This piece bolts an 86 mm square stepper motor to its machine and holds the front bearing. We need 3,000 a year. Depths run back from the mounting face, on the shaft's axis.

- Machine: NEMA 34, 73 mm pilot recess 2 mm deep, M5 screws on a 69.6 mm square, put in from behind.
- Stator: starts at 13.5, bore 50.15 H6, corners notched 15 mm, a pole every 45 degrees. Its coil ends fill an eight-sided ring, 26.5 to 39.1 from the axis, forward to depth 5.
- Bearing: 35 × 11, front at 3.5, with 2 mm of spring and shim before it. The shaft is 14 mm.
- Four M4 screws, 38 to either side and 24 up or down, clamp the motor; heads 8 × 3.1, seated at 3.6.

Loads: 380 N across the bearing, 225 N thrust through the screws, 7 N m. The rotor's air gap is only 0.075 mm. Dry, up to 100 °C.

The air gap decides the layout: bearing seat and stator spigot must share one centre. Both are therefore turned in one chucking, the seat to 35.01 mm and the spigot to 50.14.

A380 is die-cast, since the coil room, boss and ears would be slow to mill from solid. A full ring from seat to spigot would be 7.6 mm thick and prone to pores. The boss is 43 mm across instead, and eight ribs under the poles reach the bore.

The coil room is 9.3 mm deep and clears the coil ends by 0.8 in depth, and by at least 0.3 at its drafted walls. The ears are 8 mm thick; behind them the corners follow the stator's notches, which leaves room for the M5 heads. The M4 heads lie 0.5 mm below the face in counterbores that open to the edge.

A groove at the pilot's foot lets the face seat flat. Four 3 mm holes break through into the seat, so that pins can push the bearing out. Only the inner 1.75 mm of each hole opens into the seat and the rest is blind, so the pins must be 1.5 mm thick.

The part in build123d (millimetres):

```python
"""Front flange: z = 0 lies on the stator, at depth 13.5, and z points into it; the mounting face is at z = -13.5."""

import math
from build123d import *

MOTOR = 86  # NEMA 34
SCALLOP, SCALLOP_R, LOBE_R = 15, 7, 5  # corners cut away for the mounting screws
FRONT_CAP = 13.5
EAR_T, EAR_R = 8, 8
MOUNT_SQUARE, MOUNT_HOLE, MOUNT_SINK = 69.6, 5.6, 6.2  # NEMA 34
PILOT_D, PILOT_H = 73, 1.5  # NEMA 34
PILOT_GROOVE_W, PILOT_GROOVE_DEEP = 1.5, 0.3  # relief at the pilot's foot
POCKET_IN, POCKET_OUT, POCKET_DEEP, POCKET_RIB = 18, 28.5, 0.8, 4
KNOCK_CIRCLE, KNOCK_HOLE, KNOCK_DEEP = 34.5, 3, 3.5  # holes to push the bearing out
EYE_D, EYE_NOTCH, EYE_SPAN = 16, 5.5, 21
TIE_X = 38
TIE_UP = 24
TIE_SINK_D, TIE_SINK, TIE_SINK_MOUTH = 9, 3.6, 5.5
M4_CLEAR = 4.5
STOCK = 0.5  # on cast faces that are machined
DRAFT, BOSS_DRAFT, CORE_DRAFT, FOOT_R = 1, 2, 2.5, 0.8
ROOM, ROOM_R = 39.8, 3  # eight-sided room for the coil heads, from the axis to a side
FRONT_ROOM = 9.3
BOSS_D, BOSS_RIB, BOSS_RIB_TIP = 43, 5, 25.6
SPIGOT_D, SPIGOT_H, SPIGOT_RELIEF = 50.14, 1.5, 0.2  # enters the stator's bore, 0.01 play
BEARING_D = 35
SEAT_D = BEARING_D + 0.01  # within H7
FRONT_SEAT = 12
LEAD_IN = 0.4
POLES = 8
SHOE = 28
UP = (Align.CENTER, Align.CENTER, Align.MIN)


def turned(x, y, angle):
    c, s = math.cos(math.radians(angle)), math.sin(math.radians(angle))
    return x * c - y * s, x * s + y * c


def slope(angle):
    return math.tan(math.radians(angle))


def four(x, y, up=0):
    return [(x, up + y), (-x, up + y), (-x, up - y), (x, up - y)]


POLE_ANGLES = [k * 360 / POLES for k in range(POLES)]
HALF_POLE = 180 / POLES
MOUNT_HOLES = four(MOUNT_SQUARE / 2, MOUNT_SQUARE / 2)
TIE_HOLES = four(TIE_X, TIE_UP)
KNOCK_HOLES = [turned(KNOCK_CIRCLE / 2, 0, a) for a in POLE_ANGLES[1::2]]


def rectangle(w, h, r, up=0):
    return [(x, y, r) for x, y in four(w / 2, h / 2, up)]


def scalloped(w, h, notch, outer_r, inner_r, up=0):
    """A rectangle with a rounded notch in each corner."""
    quarter = [(w / 2, h / 2 - notch, outer_r), (w / 2 - notch, h / 2 - notch, inner_r), (w / 2 - notch, h / 2, outer_r)]
    return [(sx * x, up + sy * y, r) for sx, sy in four(1, 1) for x, y, r in quarter[::sx * sy]]


def octagon(side, r):
    return [(*turned(side, side * slope(HALF_POLE), a), r) for a in POLE_ANGLES]


MOTOR_OUTLINE = scalloped(MOTOR, MOTOR, SCALLOP, LOBE_R, SCALLOP_R)


def outline(corners):
    """The face inside a list of corners."""
    with BuildSketch() as face:
        Polygon(*[c[:2] for c in corners], align=None)
        for radius in sorted({c[2] for c in corners} - {0}):
            spots = [c[:2] for c in corners if c[2] == radius]
            fillet([v for v in face.vertices() if any(math.dist((v.X, v.Y), s) < 1e-4 for s in spots)], radius)
    return face.sketch


def drafted(section, start, end, angle, radius=0):
    """A prism from z = start to z = end whose sides lean in by angle, and whose end is rounded by radius."""
    way = (0, 0, math.copysign(1, end - start))
    with BuildPart() as prism:
        extrude(Pos(0, 0, start) * section, amount=abs(end - start), dir=way)
        draft([f for f in prism.faces() if abs(f.normal_at().Z) < 0.5], Plane((0, 0, start), z_dir=way), angle)
        if radius:
            fillet(prism.edges().group_by(Axis((0, 0, 0), way))[-1], radius)
    return prism.part


def turning(profile):
    """The solid of revolution about z of a profile of (radius, z)."""
    with BuildPart() as body:
        with BuildSketch(Plane.XZ):
            Polygon(*profile, align=None)
        revolve(axis=Axis.Z)
    return body.part


def ring(outer, bore, thickness):
    with BuildPart() as piece:
        Cylinder(outer / 2, thickness, align=UP)
        Cylinder(bore / 2, thickness, align=UP, mode=Mode.SUBTRACT)
    return piece.part


def coil_room(depth):
    """The room for the coil heads, without the boss that stands in it."""
    return drafted(outline(octagon(ROOM + STOCK * slope(CORE_DRAFT), ROOM_R)), STOCK, -depth, CORE_DRAFT, 1)


def bearing_boss(depth):
    """A rib stands under each pole; their tips are turned to fit the stator's bore."""
    grow = (depth + SPIGOT_H) * slope(BOSS_DRAFT)
    with BuildSketch() as foot:
        Circle(BOSS_D / 2 + grow)
        with PolarLocations(0, POLES // 2, angular_range=180):
            Rectangle(2 * (BOSS_RIB_TIP + grow), BOSS_RIB + 2 * grow)
        fillet(foot.vertices(), 1.2)
    return drafted(foot.sketch, -depth, SPIGOT_H, BOSS_DRAFT)


def cored_seat(floor):
    """The bearing's seat as cast."""
    mouth = SEAT_D / 2 - 0.3
    with BuildPart() as seat:
        add(turning([(0, SPIGOT_H), (0, STOCK - floor), (mouth - (floor + 1) * slope(1.5), STOCK - floor), (mouth, SPIGOT_H)]))
        fillet(seat.edges().group_by(Axis.Z)[0], FOOT_R)
    return seat.part


def feet(casting, z):
    """The edges where bosses stand on the floor at z."""
    floors = [f for f in casting.faces().filter_by(Plane.XY) if abs(f.center().Z - z) < 1e-3 and f.normal_at().Z > 0]
    return [edge for wire in max(floors, key=lambda f: f.outer_wire().length).inner_wires() for edge in wire.edges()]


def stator_side_cuts(floor):
    """What the lathe takes off in one chucking: the rim, the spigot and the bearing's seat."""
    spigot, seat = SPIGOT_D / 2, SEAT_D / 2
    outside = turning([(MOTOR, 0), (MOTOR, SPIGOT_H), (spigot - LEAD_IN, SPIGOT_H), (spigot, SPIGOT_H - LEAD_IN), (spigot, -SPIGOT_RELIEF), (SHOE, -SPIGOT_RELIEF), (SHOE, 0)])
    inside = turning([(0, SPIGOT_H), (0, -floor), (seat, -floor), (seat, SPIGOT_H - LEAD_IN), (seat + LEAD_IN, SPIGOT_H)])
    return [outside, inside]


def flange_casting():
    parting, face = EAR_T - FRONT_CAP, -FRONT_CAP - PILOT_H
    with BuildSketch() as pockets:
        Circle(POCKET_OUT)
        Circle(POCKET_IN, mode=Mode.SUBTRACT)
        with PolarLocations(0, 2, 45, 180):
            Rectangle(PILOT_D, POCKET_RIB, mode=Mode.SUBTRACT)
        fillet(pockets.vertices(), 1.2)
    with BuildSketch() as eye:  # notched opening round the shaft
        Circle(EYE_D / 2)
        with PolarLocations(0, 2, angular_range=180):
            Rectangle(EYE_SPAN, EYE_NOTCH)
        fillet(eye.vertices(), 0.6)
    with BuildPart() as casting:
        add(drafted(outline(rectangle(MOTOR, MOTOR, EAR_R)), parting, -FRONT_CAP - STOCK, DRAFT))
        add(drafted(outline(MOTOR_OUTLINE), parting, STOCK, DRAFT))
        with Locations((0, 0, face)):  # pilot
            Cone(PILOT_D / 2 + 0.3, PILOT_D / 2 + STOCK, PILOT_H, align=UP)
        add([drafted(pocket, face, face + POCKET_DEEP, 10) for pocket in pockets.faces()], mode=Mode.SUBTRACT)
        add(coil_room(FRONT_ROOM), mode=Mode.SUBTRACT)
        add(bearing_boss(FRONT_ROOM))
        fillet(feet(casting, -FRONT_ROOM), FOOT_R)
        add(cored_seat(FRONT_SEAT), mode=Mode.SUBTRACT)
        add(drafted(eye.sketch, face, STOCK - FRONT_SEAT, 3), mode=Mode.SUBTRACT)
    return casting.part


face, pilot = -FRONT_CAP - PILOT_H, PILOT_D / 2 - 0.01  # h7
with BuildPart() as flange:
    add(flange_casting())
    add(stator_side_cuts(FRONT_SEAT), mode=Mode.SUBTRACT)
    add(turning([(MOTOR, face), (MOTOR, -FRONT_CAP), (pilot, -FRONT_CAP), (pilot, face + LEAD_IN), (pilot - LEAD_IN, face)]), mode=Mode.SUBTRACT)
    with Locations((0, 0, -FRONT_CAP)):
        add(ring(PILOT_D + 2 * PILOT_GROOVE_W, PILOT_D, PILOT_GROOVE_DEEP), mode=Mode.SUBTRACT)
    with Locations(*[Location((x, y, -FRONT_CAP), (180, 0, 0)) for x, y in MOUNT_HOLES]):
        CounterSinkHole(MOUNT_HOLE / 2, MOUNT_SINK / 2, FRONT_CAP, 90)
    with BuildSketch(Plane.XY.offset(-FRONT_CAP)):
        with Locations(*TIE_HOLES):
            Circle(M4_CLEAR / 2)
    extrude(amount=FRONT_CAP, mode=Mode.SUBTRACT)
    with BuildSketch(Plane.XY.offset(-FRONT_CAP)):  # counterbores, open to the edge
        with Locations(*TIE_HOLES):
            Circle(TIE_SINK_D / 2)
        with Locations(*four(MOTOR / 2, TIE_UP)):
            Rectangle(MOTOR - 2 * TIE_X, TIE_SINK_MOUTH)
    extrude(amount=TIE_SINK, mode=Mode.SUBTRACT)
    with Locations(*[(x, y, face) for x, y in KNOCK_HOLES]):
        Cylinder(KNOCK_HOLE / 2, KNOCK_DEEP, align=UP, mode=Mode.SUBTRACT)

result = flange.part
```
